We need the base that carries the fixed hot jaw of a sealing press. Jaw and base must lift off the deck together and return to the same place.

Datum: centre of the underside, on the deck.
- The deck has M4 threads at x = -94, 0 and 94, y = ±16.5 mm, and takes 4 mm dowels at (-23.5, 0) and (80, 0). The same dowels reach up into the jaw and place it, in a round hole at the first and a slot along x at the second.
- The jaw, 206 mm long and 24 mm wide, has its back 25 mm above the deck; insulation 25 mm wide fills the upper 15 mm.
- The jaw is drawn down at (±58, ±7.5) by screws from below: 5 mm shoulder, 20 mm long, head 9 x 4 mm, with a spring stack 10 mm across and 2.8 mm high at 140 N.
- The hot jaw carries these screws up to 0.32 mm sideways.

Sealing presses it with 853 N. 300 a year.

The stack leaves 10 mm for this part. I make it 206 mm long like the jaw and 42 mm wide, so the deck screws stand outside the insulation and can be reached with the jaw in place. Their heads sit in 3.5 mm counterbores and clear the insulation by 0.5 mm.

From below, 11 mm pockets take the springs. Their depth follows from the stack: 10 + 15 + 2.8 - 20 = 7.8 mm, which hides the heads 1 mm inside the underside. The 6 mm holes give the 5 mm shoulders 0.5 mm all round, more than the jaw's 0.32 mm of movement. The dowels are pressed into 3.98 mm reamed holes and stay with the base.

Mild steel bright flat is sawn, milled from both faces and ground parallel, because the jaw's level depends on it. Satin chrome prevents rust.

The part in FreeCAD (millimetres):

```python
"""Lower holder."""

import FreeCAD as App
import Part
from FreeCAD import Vector

CLEAR = {3: 3.4, 4: 4.5, 5: 5.5, 6: 6.6, 8: 9, 10: 11}
HEAD_BORE = {4: 7.4, 5: 10, 6: 11, 8: 15}  # counterbores for ISO 4762 heads
SIDES = (-1, 1)
DISC_SPRING_H = 0.56
DISCS = 5
CORNER, EDGE = 1, 0.5  # chamfers on upright corners, and on the top edges
JAW_L = 206
MICA_T = 3
LOWER_PLIES = 5
LOWER_MICA_T = LOWER_PLIES * MICA_T
LOWER_HOLDER_W = 42
LOWER_HOLDER_T = 10
HOLDER_SPOTS, HOLDER_SINK = [(x, j * 16.5) for x in (-94, 0, 94) for j in SIDES], 3.5
JAW_SCREW_X, JAW_SCREW_Y = 58, 7.5  # where an evenly loaded bar on two supports bends least
JAW_SPOTS = [(i * JAW_SCREW_X, j * JAW_SCREW_Y) for i in SIDES for j in SIDES]
LOWER_SHOULDER = 20
LOWER_SINK = LOWER_HOLDER_T + LOWER_MICA_T + DISCS * DISC_SPRING_H - LOWER_SHOULDER
GROWTH_HOLE, GROWTH_BORE = 6, 11  # the hot jaws grow, and take their sprung screws with them
DOWEL_TIGHT = 3.98
DOWEL_SPOTS = [(-23.5, 0), (80, 0)]
UP, DOWN = Vector(0, 0, 1), Vector(0, 0, -1)


def block(x, y, z0, z1):
    return Part.makeBox(x, y, z1 - z0, Vector(-x / 2, -y / 2, z0))


def bore(d, depth, mouth, facing=UP):
    return Part.makeCylinder(d / 2, depth, mouth, facing * -1)


def counterbore(d, depth, sink_d, sink, mouth, facing=UP):
    return bore(d, depth, mouth, facing).fuse(bore(sink_d, sink, mouth, facing))


def upright_edges(shape):
    return [e for e in shape.Edges if abs(e.tangentAt(e.FirstParameter).z) > 0.999]


def top_edges(shape):
    return [e for e in shape.Edges if e.BoundBox.ZMin > shape.BoundBox.ZMax - 0.01]


holder = block(JAW_L, LOWER_HOLDER_W, 0, LOWER_HOLDER_T)
holder = holder.makeChamfer(CORNER, upright_edges(holder))
holder = holder.makeChamfer(EDGE, top_edges(holder))

holes = []
for x, y in HOLDER_SPOTS:
    mouth = Vector(x, y, LOWER_HOLDER_T)
    holes.append(counterbore(CLEAR[4], LOWER_HOLDER_T, HEAD_BORE[4], HOLDER_SINK, mouth))
for x, y in JAW_SPOTS:
    mouth = Vector(x, y, 0)
    holes.append(counterbore(GROWTH_HOLE, LOWER_HOLDER_T, GROWTH_BORE, LOWER_SINK, mouth, DOWN))
for x, y in DOWEL_SPOTS:
    holes.append(bore(DOWEL_TIGHT, LOWER_HOLDER_T, Vector(x, y, LOWER_HOLDER_T)))

result = holder.cut(holes).removeSplitter()
Part.show(result)
```
